A drone's pull-out battery needs a case that slides home, locks, and comes out with one hand. Measure from the mouth of the craft's tunnel: y rearward, z from the tunnel's centreline. The tunnel is 29.26 x 14.66 mm between its guide rails at the mouth, 61 mm deep, narrows by 0.5° a side, and has its underside at z −8.5. The case holds a 25 x 55 x 10 mm cell of 31 g, put in from behind. A charging board stands at y 5.1 on holes of 1.7 mm at (±10.5, 14.4), (−11.5, −13.6) and (0, −10), and two contact blades reach back to it from the craft at x ±2, z 14.6; a cap, 31.2 mm wide inside from z −17.5 to 19.5, covers it all, but its underside is open at the front: 7.2 mm wide in the middle, back to y 7, for unlocking, and out to x 13.9 for the charging plug. The board has a notch of the same width in the middle, up to z −13.8. The board's charging lamp, at (−6.6, −13.6), shines forward. The craft's floor, with its top at z −19.1, has a window for locking, 7.2 mm wide from y −6.2 to −1.7, and ends at y 0.1. Unplugging takes about 4 N. Build 50,000 a year, for daily use.

One-handed removal means that the grip which unlocks must also pull. The latch is therefore a hairpin under the case: a tongue 6.2 mm wide and 26 mm long, with a barb for the window and a ribbed pad behind it. The thumb presses the pad up until it meets the hairpin's stiff upper leg, and then has hold of the pack.

The barb reaches 1.25 mm below the floor's top. Lifting it clear raises the tongue's end by about 2.4 mm. The stop allows 2.6 mm, which strains the root by 1.5 x 2.1 x 2.6 / 26² = 1.2%. ABS takes that, so latch and case are one moulding, with one slide from below for the barb and pad.

The case is 29.1 x 14.5 mm at the mouth with 0.95 mm walls, and tapers with the tunnel, so it runs free until home. A flange at the rear is the end stop and the glue land for the cap. Four posts with 1.6 mm pegs carry the charging board, and a slot lets the contact blades through.

The part in build123d (millimetres):

```python
"""Battery sleeve. The mouth of the craft's tunnel is at y = 43.2 (CAP_Y) here, and the tunnel's centreline at z = 25.6 (PACK_Z)."""

import math
from build123d import *

WALL = 1.5
DRAFT = 1  # outer walls
RIB_DRAFT = 0.6  # ribs, bosses and bores
BOARD_T = 1
PACK_Z = 25.6
PACK_W = 29.1
PACK_H = 14.5
PACK_R = 2
PACK_FRONT = -16.5
PACK_WALL = 0.95
CAP_Y = 43.2
CAP_W = 16.8
CAP_LOW = 6.9
CAP_TOP = 46.3
CAP_WALL = 1.2
CHARGE_Y = 48.3
CHARGE_PINS = [(10.5, 40), (-10.5, 40), (-11.5, 12), (0, 15.6)]
USB_X, USB_W = 9.2, 9.4  # USB type C receptacle
CHARGE_LAMP, BOND_LINE = (-6.6, 12), 0.1
TUNNEL_DRAFT = 0.5
LATCH_W = 6.2
LATCH_Y = (24, 49.9)
LATCH_T = (2.1, 1.5)
LATCH_STOP, LATCH_ROOM, WEB_TOP = (47.9, 11), 0.5, 16.6
BARB_Y = (37.5, 41.3)
BARB_LOW = 5.25
PAD_Y = 44.3
PAD_PITCH = 2
BOARD_PEG = 1.6
CONTACT_X = 2
CONTACT_Z = 40.2
FRONT_VIEW = Plane((0, 0, 0), (1, 0, 0), (0, -1, 0))  # sketches in x and z; depth runs toward the nose
SIDE_VIEW = Plane.YZ


def lean(height, angle=DRAFT):
    return abs(height) * math.tan(math.radians(angle))


def rect(x0, x1, y0, y1, r=0):
    return [(x0, y0, r), (x1, y0, r), (x1, y1, r), (x0, y1, r)]


def flip(corners, side):
    return [(side * c[0], *c[1:]) for c in corners]


def both(half):
    return [*half, *flip(half[::-1], -1)]


def outline(corners, grow=0, plane=Plane.XY):
    """A sketch through corners (x, y) or (x, y, radius), moved outward by grow."""
    if sum(a[0] * b[1] - a[1] * b[0] for a, b in zip(corners, corners[1:] + corners[:1])) < 0:
        corners = corners[::-1]
    points, arcs, ends = [Vector(*c[:2]) for c in corners], [], []
    for k, corner in enumerate(corners):
        a, b = (points[k] - points[k - 1]).normalized(), (points[(k + 1) % len(points)] - points[k]).normalized()
        turn = math.atan2(a.cross(b).Z, a.dot(b))
        tip = points[k] + Vector(a.Y + b.Y, -a.X - b.X) * (grow / (1 + a.dot(b)))
        radius = max(corner[2] + (grow if turn > 0 else -grow), 0.2) if corner[2:] and corner[2] else 0
        reach = radius * abs(math.tan(turn / 2))
        ends.append((tip - a * reach, tip + b * reach))
        arcs.append([Edge.make_tangent_arc(ends[k][0], a, ends[k][1])] if radius else [])
    edges = [e for k in range(len(points)) for e in (Edge.make_line(ends[k - 1][1], ends[k][0]), *arcs[k])]
    return plane * Face(Wire(edges))


class Prism(BasePartObject):
    """An outline drawn at z0 and extruded to z1, narrowing by its draft."""

    def __init__(self, corners, z0, z1, draft=RIB_DRAFT, grow=0, plane=Plane.XY, mode=Mode.ADD):
        ends = [outline(corners, g, plane.offset(z)).outer_wire() for g, z in ((grow, z0), (grow - lean(z1 - z0, draft), z1))]
        super().__init__(Solid.make_loft(ends, ruled=True), mode=mode)


class Peg(BasePartObject):
    """A round boss or core pin, of diameter d at z0, that narrows by its draft toward z1."""

    def __init__(self, d, z0, z1, draft=RIB_DRAFT, plane=Plane.XY, mode=Mode.ADD):
        foot, height = Plane(plane.offset(z0).origin, plane.x_dir, plane.z_dir * (1 if z1 > z0 else -1)), abs(z1 - z0)
        solid = Solid.make_cone(d / 2, d / 2 - lean(height, draft), height, foot) if draft else Solid.make_cylinder(d / 2, height, foot)
        super().__init__(solid, mode=mode)


def pack_section():
    return rect(-PACK_W / 2, PACK_W / 2, PACK_Z - PACK_H / 2, PACK_Z + PACK_H / 2, PACK_R)


def cap_section():
    return [(CAP_W, CAP_LOW, 3), (CAP_W, CAP_TOP - 0.6, 6), (0, CAP_TOP + 0.2, 150), (-CAP_W, CAP_TOP - 0.6, 6), (-CAP_W, CAP_LOW, 3)]


def latch_slot():
    """The room between the latch's tongue and its stop, from the side."""
    (root, end), (thick, thin), high = LATCH_Y, LATCH_T, LATCH_STOP[1] - 0.25
    r = (high - CAP_LOW - thick) / 2 - 0.05
    return [(root - r, CAP_LOW + thick, r), (end, CAP_LOW + thin), (end, LATCH_STOP[1]), (root - r, high, r)]


def battery_latch():
    (root, end), (stop, under) = LATCH_Y, LATCH_STOP
    nose, top = root - 3.2, under + 1.9
    ribs = [point for k in range(3) for y in [PAD_Y + k * PAD_PITCH] for point in ((y, BARB_LOW + 0.6), (y + 0.3, BARB_LOW), (y + 1.2, BARB_LOW), (y + 1.5, BARB_LOW + 0.6))]
    side = [(nose, CAP_LOW, 2.4), (BARB_Y[0], CAP_LOW), (BARB_Y[1] - 0.9, BARB_LOW), (BARB_Y[1], BARB_LOW), (BARB_Y[1], CAP_LOW), (PAD_Y - 0.5, CAP_LOW), *ribs[1:-1],
            (end, CAP_LOW), (end, under - 1), (stop, under - 1), (stop, top), (CAP_Y, top + 0.3), (nose, top, 1)]
    plan = both([(LATCH_W / 2 - lean(y - CAP_Y, RIB_DRAFT), y) for y in (nose - 1, CAP_Y, end + 1)])
    with BuildPart() as latch:
        Prism(side, -LATCH_W, LATCH_W, 0, 0, SIDE_VIEW)
        Prism(latch_slot(), -LATCH_W, LATCH_W, 0, 0, SIDE_VIEW, Mode.SUBTRACT)
        Prism(plan, 0, WEB_TOP, 0, mode=Mode.INTERSECT)
        Prism(rect(-0.75, 0.75, top - 1, WEB_TOP), -CAP_Y, -nose - 1.2, RIB_DRAFT, 0, FRONT_VIEW)  # a web keeps the hairpin's upper leg stiff
    return latch.part


flange, room = CAP_Y + CAP_WALL, LATCH_W / 2 + 2 * LATCH_ROOM
with BuildPart() as sleeve:
    Prism(cap_section(), -CAP_Y, -flange, DRAFT, -CAP_WALL - BOND_LINE, FRONT_VIEW)
    Prism(rect(0, USB_X + USB_W / 2 - BOND_LINE, CAP_LOW, CAP_LOW + 2), -CAP_Y, -flange, 0, 0, FRONT_VIEW)
    Prism(rect(-room, room, CAP_LOW - 1, LATCH_STOP[1] + 0.2), -CAP_Y, -flange, 0, 0, FRONT_VIEW, Mode.SUBTRACT)
    add(battery_latch())
    Prism(pack_section(), -CAP_Y, -PACK_FRONT, TUNNEL_DRAFT, 0, FRONT_VIEW)
    Prism(pack_section(), -flange, -PACK_FRONT - WALL, TUNNEL_DRAFT, -PACK_WALL, FRONT_VIEW, Mode.SUBTRACT)
    Prism(rect(-CONTACT_X - 1.2, CONTACT_X + 1.2, CONTACT_Z - 1.7, CONTACT_Z + 1.7, 0.5), -CAP_Y, -flange, 10, 0, FRONT_VIEW, Mode.SUBTRACT)
    with Locations((CHARGE_LAMP[0], 0, CHARGE_LAMP[1])):  # the charging lamp shows through here
        Peg(2, -flange, -CAP_Y, 3, FRONT_VIEW, Mode.SUBTRACT)
    with Locations(*((x, 0, z) for x, z in CHARGE_PINS)):  # posts for the charging board
        Peg(2.8, -flange, -CHARGE_Y, plane=FRONT_VIEW)
        Peg(BOARD_PEG, -CHARGE_Y, -CHARGE_Y - BOARD_T + 0.1, 3, FRONT_VIEW)

result = sleeve.part
```
